The cap closes the top of a drone motor's turning bell and carries a propeller hub. Heights are from the arm tube's axis, which is the middle plane between this motor and a second one back to back with it.

- Steel ring: bore 68.8 mm, outside 72 mm, top edge at z = 24.8; glued to the cap.
- 28 magnets inside the ring, 5.8 mm wide, 2 mm thick, tops at z = 22.2. The cap should space them and stop them endways.
- Shaft: 15.04 mm tight seat from z = 25 to 29.5, then a head 18.97 mm across, going up from 29.5.
- The upper bearing's inner ring, 15 mm bore, has its top at z = 24.5 and must be clamped. Its outer ring stands still at the same height.
- Fixed coils reach z = 24.1 between radii 26 and 31 mm.
- Hub: flat face at z = 31, four M2.5 screws at radius 15 mm on the diagonals.
- Loads: 60 N lift and 4 N m of tilt from the hub, 2.2 N m, 6,500 rpm.
- Cooling air must pass through. 600 a year.

Ring, shaft and hub must run true to each other, so this is a lathe part in 6061-T6, with spokes, notches and threads milled afterwards.

A spigot 68.77 mm across enters the ring and centres it. Twenty-eight notches, 6.1 mm wide, are cut 1.5 mm into its lower edge. Each takes the end of one magnet, so the comb sets both pitch and height while the glue cures.

In the middle, a 15 mm bore is pressed on the shaft's seat. The shaft's head sits in a counterbore at z = 29.5, so lift and tilt bear on the head and not on the press alone. A narrow nose, 17.5 mm across, reaches down to the inner bearing ring; the rest of the underside stays 0.7 mm clear of the outer one.

Eight spokes 3.3 mm wide leave the top open to air. Each passes 8.3 N at the rim: 0.13 N m on about 9.6 mm³ at the hub, 14 MPa. They deepen toward the hub, where the bending is greatest.

CAD program (build123d, mm):

```python
"""Upper bell cap."""

from build123d import *

BREAK = 0.3  # lead-in chamfers
FIT = 0.03  # clearance of pilots and glued seats, off the shaft
MOTOR_D = 72
UPPER_BEARING = (15, 24, 5)
OUTER_BEARING_Z = 19.5
RING_Z1 = 24.8
RING_BORE = 68.8
POLES = 28
MAGNET_H = 12
MAGNET_Z0 = 10.2
RIM_Z, RIM_R, CAP_HUB_R, CAP_TOP, SPOKES, SPOKE_W, WINDOW_CORNER = 26.8, 33.2, 17.5, 31, 8, 3.3, 2.1
CAP_SPIGOT_Z, CAP_UNDER, NOSE_W = 20.7, 25.2, 1.25  # spigot in the ring, and the nose that bears on the inner race
COMB_W, COMB_Z = 6.1, MAGNET_Z0 + MAGNET_H  # a notch in the spigot spaces and stops each magnet
NOSE_Z = OUTER_BEARING_Z + UPPER_BEARING[2]
HEAD_D = 19
HEAD_Z0 = 29.5
HEAD_PLAY = 0.2
HUB_SCREW_R = 15


def chamfered(points):
    """The outline with a chamfer at each point that has a third number."""
    out = []
    for before, point, after in zip([points[-1], *points], points, [*points[1:], points[0]]):
        here = Vector(point[:2])
        out += [tuple(here + (Vector(p[:2]) - here).normalized() * point[2])[:2] for p in (before, after)] if len(point) > 2 else [point]
    return out


def half_section(points):
    """Sketch of a turned piece through (radius, height) points."""
    with BuildSketch(Plane.XZ) as sketch:
        with BuildLine():
            Polyline(*chamfered(points), close=True)
        make_face()
    return sketch.sketch


def spoked_windows(inner, outer, count, width, corner, start=0):
    with BuildSketch() as windows:
        Circle(outer)
        Circle(inner, mode=Mode.SUBTRACT)
        with PolarLocations((inner + outer) / 2, count, start):
            Rectangle(outer, width, mode=Mode.SUBTRACT)
        fillet([v for v in windows.vertices() if abs(v.Y) > 1e-6], corner)
    return windows.sketch


def cap_rim():
    spigot = (RING_BORE - FIT) / 2
    return [(RIM_R, CAP_SPIGOT_Z), (spigot, CAP_SPIGOT_Z, BREAK), (spigot, RING_Z1), (MOTOR_D / 2, RING_Z1), (MOTOR_D / 2, RIM_Z, 0.4), (RIM_R, RIM_Z), (CAP_HUB_R + 0.5, CAP_TOP - 0.5), (CAP_HUB_R, CAP_TOP)]


def bell_cap(bore, boss):
    with BuildPart() as cap:
        revolve(half_section([*cap_rim(), *boss, (bore / 2, NOSE_Z, BREAK), (bore / 2 + NOSE_W, NOSE_Z), (bore / 2 + NOSE_W, CAP_UNDER), (RIM_R, CAP_UNDER)]), Axis.Z)
        extrude(spoked_windows(CAP_HUB_R, RIM_R, SPOKES, SPOKE_W, WINDOW_CORNER), CAP_TOP, mode=Mode.SUBTRACT)
        with BuildSketch():
            with PolarLocations(RING_BORE / 2 - 1, POLES):
                Rectangle(4, COMB_W)
        extrude(amount=COMB_Z, mode=Mode.SUBTRACT)
    return cap.part


def head_seat():
    r = (HEAD_D + HEAD_PLAY) / 2
    return [(r, CAP_TOP, BREAK), (r, HEAD_Z0), (UPPER_BEARING[0] / 2, HEAD_Z0, BREAK)]


with BuildPart() as cap:
    add(bell_cap(UPPER_BEARING[0], head_seat()))
    with PolarLocations(HUB_SCREW_R, 4, 45):
        Hole(2.5 / 2)

result = cap.part
```
